At the front wall of a toy's battery bay, each of two AAA cells needs a contact that passes up to 0.75 A to a soldered lead above the bay. Heights are from the cell's axis. The contact is pushed up from the open underside, 7.3 mm below, to the roof at 5.5 mm, where a 3.8 mm wide opening leads through. Just under the roof a lip of the same width, 1.1 mm thick and reaching down to 3 mm, stands 0.25 mm off the wall, and lower down a 2.7 mm wide notch in the wall ends in a ledge at −1.3 mm. One cell's plus pole comes to rest 0.9 mm from the wall under about 4 N; at the other place a 3.8 mm coil spring is soldered on, 1.2 mm from the wall. The need is 400,000 a year, and none may come out when cells are changed.

The contact must spring, conduct and take solder, so it is stamped from 0.2 mm phosphor bronze and nickel plated. One shape serves both poles.

A 5.4 mm wide plate lies against the wall. Its shoulders are wider than the 3.8 mm opening and stop at the roof, while a 2.4 mm tab goes on through it for the lead. The strip fits the 0.25 mm gap behind the lip, so the plate cannot tilt away from the wall.

A 2 mm wide barb is lanced from the plate and bent out by 7°. It points down, folds flat on the way in and then springs out over the ledge. Pulling the contact down only sets the barb harder on it.

At the bottom the strip is folded back by 180° round an inside radius of 0.4 mm. Its 7 mm face stands 1.2 mm from the wall and gives by 0.3 mm under the plus pole. If a cell is forced in, the face comes to rest on the plate. The same face carries the soldered spring.

The part in build123d (millimetres):

```python
"""Terminal contact.

x runs down from the fold, which lies 4.4 mm below the cell's axis, and z runs from the wall toward the cell.
The heights FOLD_Z, TAB_TOP, BAY_TOP and BARB_Z count from 20.5 mm below the cell's axis.
"""

import math
from build123d import *

STRIP, LEAF_R, LEAF_ANGLE, LEAF_L, LEAF_W, FOLD_Z, TAB_W, TAB_TOP = 0.2, 0.4, 180, 7, 5.4, 16.1, 2.4, 30.5  # a contact's face is folded back over its barb, and bottoms on its plate before it would yield
BAY_TOP = 26
BARB_Z, BARB_W, BARB_L, BARB_ANGLE = 24.8, 2, 5.4, 7  # lanced from a contact; it catches in a notch of the bay's wall


def polar(radius, degrees):
    return radius * math.cos(math.radians(degrees)), radius * math.sin(math.radians(degrees))


def unrolled(angle, length):
    """The blank's length for a bend and the flat behind it."""
    return math.radians(angle) * (LEAF_R + STRIP / 2) + length


def contact_outline(leaves):
    """A contact's blank: x runs down over the fold (at 0) to the ends of the leaves, which lie at the given y. A single one has a solder tab."""
    end, top, half = unrolled(LEAF_ANGLE, LEAF_L), FOLD_Z - BAY_TOP, leaves[-1] + LEAF_W / 2
    side = [(top, half), (end, half), (end, half - LEAF_W), (-1, half - LEAF_W)] if leaves[1:] else [(FOLD_Z - TAB_TOP, TAB_W / 2), (top, TAB_W / 2), (top, half), (end, half)]
    return [(x, -y) for x, y in side] + side[::-1]


def bent_strip(root, y, width, angle, length):
    """A strip that leaves the contact's plate at root and is bent toward the cell, or by a negative angle away from it."""
    way = math.copysign(1, angle)
    centre = Vector(root, STRIP / 2 + way * (LEAF_R + STRIP / 2))
    at = lambda r, share: centre + Vector(polar(r, share * angle - way * 90))
    with BuildSketch(Plane.XZ.offset(-y - width / 2)) as strip:
        with BuildLine():
            radii, on = (LEAF_R, LEAF_R + STRIP), Vector(polar(length, angle))
            for r in radii:
                ThreePointArc(at(r, 0), at(r, 0.5), at(r, 1))
            Polyline(at(radii[0], 1), at(radii[0], 1) + on, at(radii[1], 1) + on, at(radii[1], 1))
            Line(at(radii[0], 0), at(radii[1], 0))
        make_face()
    return Solid.extrude(strip.sketch.face(), (0, -width, 0))


TERMINAL = (0,)
leaves = TERMINAL

root = FOLD_Z - BARB_Z
with BuildPart() as contact:
    with BuildSketch():
        Polygon(*((min(x, 0), y) for x, y in contact_outline(leaves)), align=None)
        with Locations((root, 0)):
            Rectangle(unrolled(BARB_ANGLE, BARB_L) + 2 * STRIP, BARB_W + 4 * STRIP, align=(Align.MIN, Align.CENTER), mode=Mode.SUBTRACT)
    extrude(amount=STRIP)
    add([bent_strip(root, 0, BARB_W, -BARB_ANGLE, BARB_L), *(bent_strip(0, y, LEAF_W, LEAF_ANGLE, LEAF_L) for y in leaves)])

result = contact.part
```
